- Encloses a small lamp's optics, presses them together through a soft seal, and stops a removable plastic cup.
- Datum: the front face of the carrier's flange, 20.7 mm across, on which this part seats; plus is forward.
- Carrier stud: M18 × 0.75 from +1.5 to +5.7.
- Optics: 17 mm across, front face of the lens at +11.3. An O-ring 13 × 2 lies on the lens and must be squeezed to 1.6 mm, for about 35 N. The beam is 13 mm wide.
- Cup: slides on from the front, often tilted. Its ribs span 20.85 mm. It stops on a cone that narrows from 20.7 mm at +3 to 19.6 mm at +4. An egg pushes it with up to 5 N.
- Must not come loose in use; splashes.
- One per lamp, 100,000 a year.

The seal's squeeze depends on one distance, from the seat to the inner face of the front lip: 11.3 + 1.6 = 12.9 mm. The head is therefore turned aluminium 6061, made from tube with the nose first. Rear face, thread and lip are then cut in a single chucking. Because it stops on metal, the fitter's torque never reaches the lens.

The lip is 1 mm thick with a 13 mm opening, as wide as the beam, so the whole head is 13.9 mm long. The 17.2 mm bore gives the optics 0.1 mm a side. The thread runs to 6.9 mm, past the end of the stud. Epoxy on it locks the joint and keeps splashes out.

Outside, the cone is cut as the cup needs it. In front of it the nose is 19.6 mm, and it tapers to 18 mm over the last 2 mm, so a tilted cup finds its way on. The surface is anodised.

The model, in CadQuery:

```python
"""Head. Screwed home on the carrier's flange, where epoxy locks and seals it. Nose and shoulder are tapered, so the cup finds its way on."""

import cadquery as cq

barrel_len = 69.5
edge = 0.3
thread_d = 18
thread_minor = 17.2
thread_len = 4.2
relief_w = 1.5
pilot_len = 2.8
run_out = 1.2
stud_len = relief_w + thread_len
spigot_len = pilot_len + stud_len
led_board_t = 1
cap_ring = 4.8
flange_len = 3
led_seat_depth = 4.4
carrier_len = spigot_len + flange_len + stud_len
heat_pad_t = 0.5
centring_t = 1
aperture_d = 13
lens_t = 1.5
reflector_len = 6
lens_seal_gap = 1.6
head_d, head_shoulder, shoulder_len, nose_d, nose_tip_d, nose_taper, head_lip = 20.7, 3, 1, 19.6, 18, 2, 1
head_thread = stud_len + run_out
barrel_end = cap_ring + barrel_len
carrier_at = barrel_end - spigot_len
heat_pad_at = carrier_at + carrier_len - led_seat_depth
led_board_at = heat_pad_at + heat_pad_t
centring_at = led_board_at + led_board_t
reflector_at = centring_at + centring_t
lens_at = reflector_at + reflector_len
head_at = barrel_end + flange_len
head_len = lens_at + lens_t + lens_seal_gap + head_lip - head_at

outside = [(head_d - edge, 0), (head_d, edge / 2), (head_d, head_shoulder), (nose_d, head_shoulder + shoulder_len),
           (nose_d, head_len - nose_taper), (nose_tip_d, head_len)]
inside = [(thread_d + edge, 0), (thread_d, edge / 2), (thread_d, head_thread), (thread_minor, head_thread), (thread_minor, head_len - head_lip),
          (aperture_d, head_len - head_lip), (aperture_d, head_len - edge), (aperture_d + 2 * edge, head_len)]
head = (
    cq.Workplane("XZ")
    .polyline([(d / 2, z) for d, z in outside + inside[::-1]])
    .close()
    .revolve(360, (0, 0), (0, 1))
)

result = head
```
